The main hatch of a small uncrewed boat is closed by a cover that also carries its equipment: a 10 kg camera turret at X 740 (six M5 threads on a 115 mm circle, wiring through the middle, the pan drive's own lead through a 10 mm hole at X 765.3, Y 21.2, a slip ring below on three M3 screws on a 35 mm circle) that rocks with about 20 N m in a seaway, and an arch on M6 threads at X 122 and 331, Y ±175. It drops into a frame's recess 5 mm deep, about 769 × 405 mm from X 96, with 20 M4 threads 9 mm inside the edge and a sealing cord 14.4 mm inside it, and must come out level with the frame. It also takes five M12 × 1.5 fittings from X 137, 27.5 mm apart at Y 144, a 22 mm switch at X 163, Y −133, and an M16 × 1 button at X 160, Y −90. Sun and spray are constant; the yearly number is 12.

The cover is both lid and foundation, so I mill it from 5 mm 6061 plate and anodise it. It fills the recess's depth and leaves 0.5 mm round its edge.

The cord needs a flat face, so all weight is taken out of the top. Pockets 2 mm deep leave 3 mm of plate and start well inside the cord. Their 5.5 mm corners suit the cutter, and all of them are cut in one set-up.

Full thickness stays where load comes in: a disc of 92 mm radius under the turret, 14 mm ribs that lead from it, and the whole aft part, where the arch, glands and switches sit and threads need depth. On the turret's circle, 20 N m puts 4 × 20 / (6 × 0.115) = 116 N on the worst screw.

Lid screws are countersunk from above, and the arch's from below, so their heads lie flush.

The model, in FreeCAD:

```python
"""Aft lid."""

import math
import FreeCAD as App
import Part
from FreeCAD import Vector

FRAME_RIM = 13
LID_T = 5
LID_GAP = 0.5
AFT_OUTLINE = [(83, 214, 16), (500, 216, 3000), (868, 203, 85), (880, 0, 1200)]
AFT_LID_SCREWS = [(83, 50), (83, 160), (200, 230), (300, 230), (410, 230), (520, 230), (620, 230), (750, 230), (870, 190), (890, 65)]
AFT_POCKET_DEPTH, AFT_POCKET_INSET, AFT_RIB, AFT_BOSS_R = 2, 42, 14, 92
AFT_PAD = [(83, 220), (341, 220), (326, 55), (362, 0)]  # the plain aft part of the lid
AFT_RIBS = (49, 126, 150)  # degrees about the pan axis
AFT_CROSS_RIB = ((435, 0), (505, 120))
GLANDS = [(137 + 27.5 * k, 144) for k in range(5)]
ISOLATOR, STOP_BUTTON = (163, -133), (160, -90)
ARCH_W = 362
ARCH_T = 12
ARCH_FEET = (122, 331)
PAN_X = 740
PAN_ANGLE = 40
PAN_BOLT_CIRCLE = 115
BOARD_LEAD = (33, 0)
LEAD_HOLE = 10


def polar(r, degrees):
    return r * math.cos(math.radians(degrees)), r * math.sin(math.radians(degrees))


TURRET = App.Placement(Vector(PAN_X, 0, 0), App.Rotation(Vector(0, 0, 1), PAN_ANGLE))
CLEARANCE = {3: 3.4, 4: 4.5, 5: 5.5, 6: 6.6, 8: 9}


def circle_of(d, count, start=0):
    return [polar(d / 2, start + 360 * k / count) for k in range(count)]


def both_sides(points):
    return [*points, *((x, -y, *rest) for x, y, *rest in reversed(points) if y)]


def drawn_in(points, by):
    """A clockwise polygon's corners, moved inward."""
    ways = [Vector(b[0] - a[0], b[1] - a[1], 0).normalize() for a, b in zip(points, [*points[1:], points[0]])]
    moves = [Vector(a.y + b.y, -a.x - b.x, 0) * (by / (1 + a.dot(b))) for a, b in zip([ways[-1], *ways], ways)]
    return [Vector(p[0], p[1], 0) + m for p, m in zip(points, moves)]


def shape(points, inset=0):
    """A clockwise polygon of (x, y, corner radius), drawn in by inset."""
    at = drawn_in(points, inset)
    corners = []
    for before, p, after, (_, _, r) in zip([at[-1], *at], at, [*at[1:], at[0]], points):
        r = max(r - inset, 0)
        u, v = (before - p).normalize(), (after - p).normalize()
        half = u.getAngle(v) / 2
        reach = r / math.tan(half)
        middle = (u + v).normalize() * (r / math.sin(half) - r)
        corners.append((p + u * reach, p + middle, p + v * reach))
    edges = []
    for (start, middle, end), following in zip(corners, [*corners[1:], corners[0]]):
        if (end - start).Length > 1e-6:
            edges.append(Part.Arc(start, middle, end).toShape())
        edges.append(Part.LineSegment(end, following[0]).toShape())
    return Part.Face(Part.Wire(edges))


def band(points, width):
    """Strips of that width along a line of points, with round ends."""
    strips = []
    for p, q in zip(points, points[1:]):
        a, b = Vector(p[0], p[1], 0), Vector(q[0], q[1], 0)
        along = (b - a).normalize() * (width / 2)
        side = Vector(-along.y, along.x, 0)
        strips.append(Part.Face(Part.Wire([
            Part.LineSegment(a + side, b + side).toShape(),
            Part.Arc(b + side, b + along, b - side).toShape(),
            Part.LineSegment(b - side, a - side).toShape(),
            Part.Arc(a - side, a - along, a + side).toShape(),
        ])))
    return strips


def softened(face, depth, radius):
    """A pocket below a face, with every sharp corner rounded."""
    def sharp(v):
        ways = [e.tangentAt(k) for e in face.Edges for k in e.ParameterRange if (e.valueAt(k) - v.Point).Length < 1e-4]
        return abs(ways[0].dot(ways[1])) < 0.9999
    middles = [v.Point - Vector(0, 0, depth / 2) for v in face.Vertexes if sharp(v)]
    pocket = face.extrude(Vector(0, 0, -depth))
    return pocket.makeFillet(radius, [e for e in pocket.Edges if any((e.CenterOfMass - m).Length < 1e-4 for m in middles)])


def drilled(at, d):
    """Cutters for holes through the lid."""
    return [Part.makeCylinder(d / 2, LID_T + 2, Vector(x, y, -LID_T - 1)) for x, y in at]


def sunk(at, m, z=0, into=-1):
    """Clearance holes for ISO 10642 screws, with 90 degree countersinks in the face at height z."""
    sink = round(2.24 * m, 1)
    return drilled(at, CLEARANCE[m]) + [Part.makeCone(sink / 2, 0, sink / 2, Vector(x, y, z), Vector(0, 0, into)) for x, y in at]


def on_ring(outline, inset, near):
    """The points of a cover's outline, drawn in by inset, that lie nearest those given, on both sides."""
    wire = shape(both_sides(outline), inset).OuterWire
    closest = [wire.distToShape(Part.Vertex(x, y, 0))[1][0][0] for x, y in near]
    return both_sides([(round(p.x, 1), round(p.y, 1)) for p in closest])


def about_pan(points):
    turned = [TURRET.multVec(Vector(x, y, 0)) for x, y in points]
    return [(p.x, p.y) for p in turned]


AFT_LID_AT = on_ring(AFT_OUTLINE, FRAME_RIM + 9, AFT_LID_SCREWS)
PAN_BOLTS, SLIP_RING_SCREWS = circle_of(PAN_BOLT_CIRCLE, 6, 30), circle_of(35, 3)
PAN_LEAD = about_pan([BOARD_LEAD])
AFT_LID_HOLES = [
    *sunk(AFT_LID_AT, 4),
    *drilled(about_pan(PAN_BOLTS), CLEARANCE[5]),
    *drilled(about_pan(SLIP_RING_SCREWS), 3),  # M3 thread
    *drilled([(PAN_X, 0), *PAN_LEAD], LEAD_HOLE),
    *drilled(GLANDS, 12),  # M12 x 1.5 thread
    *drilled([STOP_BUTTON], 16),  # M16 x 1 thread
    *drilled([ISOLATOR], 22),
    *sunk(both_sides([(x, (ARCH_W - ARCH_T) / 2) for x in ARCH_FEET]), 6, z=-LID_T, into=1),
]


def aft_pockets():
    pad = [Vector(x, y, 0) for x, y in both_sides(AFT_PAD)]
    plain = [Part.Face(Part.makePolygon([*pad, pad[0]])),
             Part.Face(Part.Wire([Part.makeCircle(AFT_BOSS_R, Vector(PAN_X, 0, 0))]))]
    for x, y in both_sides([polar(400, angle) for angle in AFT_RIBS]):
        plain += band([(PAN_X, 0), (PAN_X + x, y)], AFT_RIB)
    plain += band([AFT_CROSS_RIB[1], *both_sides(AFT_CROSS_RIB)[::2]], AFT_RIB)
    sketch = shape(both_sides(AFT_OUTLINE), AFT_POCKET_INSET)
    for face in plain:
        sketch = sketch.cut(face)
    faces = sorted(sketch.Faces, key=lambda face: face.Area)
    return [softened(face, AFT_POCKET_DEPTH, 5.5) for face in faces[1:]]  # the strip ahead of the boss stays plain


part = shape(both_sides(AFT_OUTLINE), FRAME_RIM + LID_GAP).extrude(Vector(0, 0, -LID_T))
part = part.cut(aft_pockets())
part = part.cut(AFT_LID_HOLES)

result = part.removeSplitter()
Part.show(result)
```
